Needed: the X beam of a liquid handler, 150 a year, spanning 707 mm between two columns. x runs from the left column, y back from the rails' seats, z up from the belt loop's centre.

- Columns: M6 screws at y 17.5, z 38/12/−12/−52; 5 mm dowels at y 6.5, z ±24.5
- Two 15 mm rails, 700 long, at z ±43, M3 screws at 40 pitch
- Belt idler: M5 stud at x 690, seat at y 8
- A belt clamp travels along the front, reaching y 4 between z −4 and 17
- Covers: M3 on top at x 50/230/540/657, below at x 53.5/253.5/453.5/653.5, all y 20.5
- Cable rod: M4 on top, x 400/424, y 20.5
- Duct: M4 behind, x 29/671, z 24

The arm puts 24 N m of twist into it; its probes, 492 mm ahead, may move 0.5 mm. Stay within y 60.

Twist is what the probes feel, so the section must be closed. I extrude a hollow 26 x 124 mm profile in 6063, with a 3 mm back and 5 mm front, top and bottom. Its walls enclose about 2200 mm², for a torsion constant near 280,000 mm⁴. With the arm at mid-span each half takes 12 N m: 12,000 × 353 / (26,000 × 280,000) = 0.0006 rad, or 0.3 mm at the probes. An open channel with these walls would move several millimetres.

A recess 8 mm deep and 38 mm high runs along the front. The idler is seated on its floor, and the belt clamp passes with 4 mm to spare.

The profile includes the four cores for the end screws, tapped 17 mm deep, and a ledge beside each rail to lay it against. Seats and ledges are extruded with 0.4 mm of stock, then milled in one set-up with both ends, so rails and columns are square. The other threads go through the 5 mm walls and a 6 mm rib at the back.

The model, in FreeCAD:

```python
"""Beam."""

import FreeCAD as App
import Part
from FreeCAD import Vector

UP, DOWN, LEFT, RIGHT, FRONT, BACK = Vector(0, 0, 1), Vector(0, 0, -1), Vector(-1, 0, 0), Vector(1, 0, 0), Vector(0, -1, 0), Vector(0, 1, 0)
PORT = 6.35  # 1/4-28 flat-bottom liquid port
CORE = {3: 2.5, 4: 3.3, 5: 4.2, 6: 5, PORT: 5.5, 12: 10.5}
TIGHT = -0.02
LEDGE_W = 2
LEDGE_H = 1.5


def grid(us, vs):
    return [(u, v) for u in us for v in vs]


def row(middle, pitch, count):
    return [middle + pitch * (k - (count - 1) / 2) for k in range(count)]


def shifted(points, du, dv):
    return [(u + du, v + dv) for u, v in points]


def on_x(x, points):
    return [Vector(x, y, z) for y, z in points]


def on_y(y, points):
    return [Vector(x, y, z) for x, z in points]


def on_z(z, points):
    return [Vector(x, y, z) for x, y in points]


RAIL = {  # height, hole pitch, counterbore depth, block top, gap, block width, length, steel length, holes along, across, depth
    15: (10, 40, 4.5, 16, 4, 32, 42.1, 26.7, 20, 25, 4),
    12: (8, 25, 4.5, 13, 3, 27, 34.7, 21.7, 15, 20, 3.5),
    9: (6.5, 20, 3.5, 10, 2, 20, 39.9, 29.9, 16, 15, 3)}


def rail_holes(size, middle, length):
    return row(middle, RAIL[size][1], int((length - 10) // RAIL[size][1]) + 1)


WALL_X = (138, 148)
POST_X = (855, 887)
BEAM_L, BEAM_D, BEAM_Z, RECESS_Z, RECESS_D, BEAM_FACE, BEAM_BACK, BEAM_RIB = POST_X[0] - WALL_X[1], 26, (-69, 55), 19, 8, 5, 3, 6
BEAM_FACE, BEAM_BACK = 5, 3
BEAM_PORTS, BEAM_DOWELS = grid((17.5,), (38, 12, -12, -52)), grid((6.5,), (-24.5, 24.5))
X_RAIL_L, X_RAIL_Z = 700, (-43, 43)
X_RAIL_HOLES = grid(rail_holes(15, BEAM_L / 2, X_RAIL_L), X_RAIL_Z)
X_IDLER_X = 690
SKIN_SCREW_Y = 20.5
HOOD_HOLES, TROUGH_HOLES = grid((50, 230, 540, 657), (SKIN_SCREW_Y,)), grid(row(BEAM_L / 2, 200, 4), (SKIN_SCREW_Y,))
DUCT_HOLES = grid((29, 671), (24,))
ROD_X = 412
ROD_FOOT_HOLES = grid((-12, 12), (0,))


def outline(corners):
    """A face in the YZ plane from square corners (y, z) or (y, z, radius)."""
    points = [Vector(0, c[0], c[1]) for c in corners]
    edges, ends = [], []
    for k, p in enumerate(points):
        radius = corners[k][2] if len(corners[k]) > 2 else 0
        if not radius:
            ends.append((p, p, None))
            continue
        a = (points[k - 1] - p).normalize()
        b = (points[(k + 1) % len(points)] - p).normalize()
        centre = p + (a + b) * radius
        middle = centre - (a + b).normalize() * radius
        ends.append((p + a * radius, p + b * radius, middle))
    for k, (start, end, middle) in enumerate(ends):
        if middle is not None:
            edges.append(Part.Arc(start, middle, end).toShape())
        edges.append(Part.LineSegment(end, ends[(k + 1) % len(ends)][0]).toShape())
    return Part.Face(Part.Wire(edges))


def frame(us, vs, radius=0):
    return outline([(u, v, radius) for u, v in ((us[0], vs[0]), (us[1], vs[0]), (us[1], vs[1]), (us[0], vs[1]))])


def prism(section):
    """Extrudes a section drawn in (y, z) over the length of the beam."""
    return section.extrude(Vector(BEAM_L, 0, 0))


def rail_seat(size, face, out, z):
    """The section of the ledge under a rail at z, which stands out of a face."""
    edge = z - size / 2
    return frame(sorted((face - out, face + out * LEDGE_H)), (edge - LEDGE_W, edge))


def tap(points, way, m, depth):
    return [Part.makeCylinder(m / 2, depth, p, way) for p in points]


def drilled(d, depth):
    """Size and depth of the drill that goes before a reamer in a blind hole."""
    return round(d - 0.2, 1), depth + 0.8


def dowel(points, way, d, fit, depth):
    """Countersunk reamed holes from points along way, which end in the drill's point."""
    csk, d = d + 0.6, d + fit
    sink = (csk - d) / 2
    drill, drill_depth = drilled(d, depth)
    tools = []
    for p in points:
        tools += [
            Part.makeCone(csk / 2, d / 2, sink, p, way),
            Part.makeCylinder(d / 2, depth - sink, p + way * sink, way),
            Part.makeCylinder(drill / 2, drill_depth - depth, p + way * depth, way),
            Part.makeCone(drill / 2, 0, 0.3 * drill, p + way * drill_depth, way)]
    return tools


def beam_body():
    (low, high), back, web = BEAM_Z, BEAM_D - BEAM_BACK, RECESS_D + BEAM_FACE
    room = prism(outline([(BEAM_FACE, low + 5, 1), (back, low + 5, 1), (back, high - 5, 1), (BEAM_FACE, high - 5, 1), (BEAM_FACE, 30, 1), (web, 30, 1), (web, -30, 1), (BEAM_FACE, -30, 1)]))
    kept = [prism(frame((y - 5.5, BEAM_D), (z - 5.5, z + 5.5), 2)) for y, z in BEAM_PORTS]
    kept.append(prism(frame((BEAM_D - BEAM_RIB, BEAM_D), (BEAM_PORTS[1][1], BEAM_PORTS[0][1]))))  # takes the duct's screws
    room = room.cut(kept)
    body = prism(outline([(0, low, 0.5), (BEAM_D, low, 0.5), (BEAM_D, high, 0.5), (0, high, 0.5), (0, RECESS_Z, 0.5), (RECESS_D, RECESS_Z, 0.5), (RECESS_D, -RECESS_Z, 0.5), (0, -RECESS_Z, 0.5)]))
    body = body.cut(room)
    body = body.fuse([prism(rail_seat(15, 0, -1, z)) for z in X_RAIL_Z]).removeSplitter()
    return body.cut([Part.makeCylinder(CORE[6] / 2, BEAM_L, p, RIGHT) for p in on_x(0, BEAM_PORTS)])


holes = []
for x, way in ((0, RIGHT), (BEAM_L, LEFT)):
    holes += tap(on_x(x, BEAM_PORTS), way, 6, 17)
    holes += dowel(on_x(x, BEAM_DOWELS), way, 5, TIGHT, 9)
holes += tap(on_y(0, X_RAIL_HOLES), BACK, 3, BEAM_FACE)
holes += tap([Vector(X_IDLER_X, RECESS_D, 0)], BACK, 5, BEAM_FACE)
holes += tap(on_z(BEAM_Z[1], HOOD_HOLES), DOWN, 3, 5)
holes += tap(on_z(BEAM_Z[1], shifted(ROD_FOOT_HOLES, ROD_X, SKIN_SCREW_Y)), DOWN, 4, 5)
holes += tap(on_z(BEAM_Z[0], TROUGH_HOLES), UP, 3, 5)
holes += tap(on_y(BEAM_D, DUCT_HOLES), FRONT, 4, BEAM_RIB)

result = beam_body().cut(holes).removeSplitter()
Part.show(result)
```
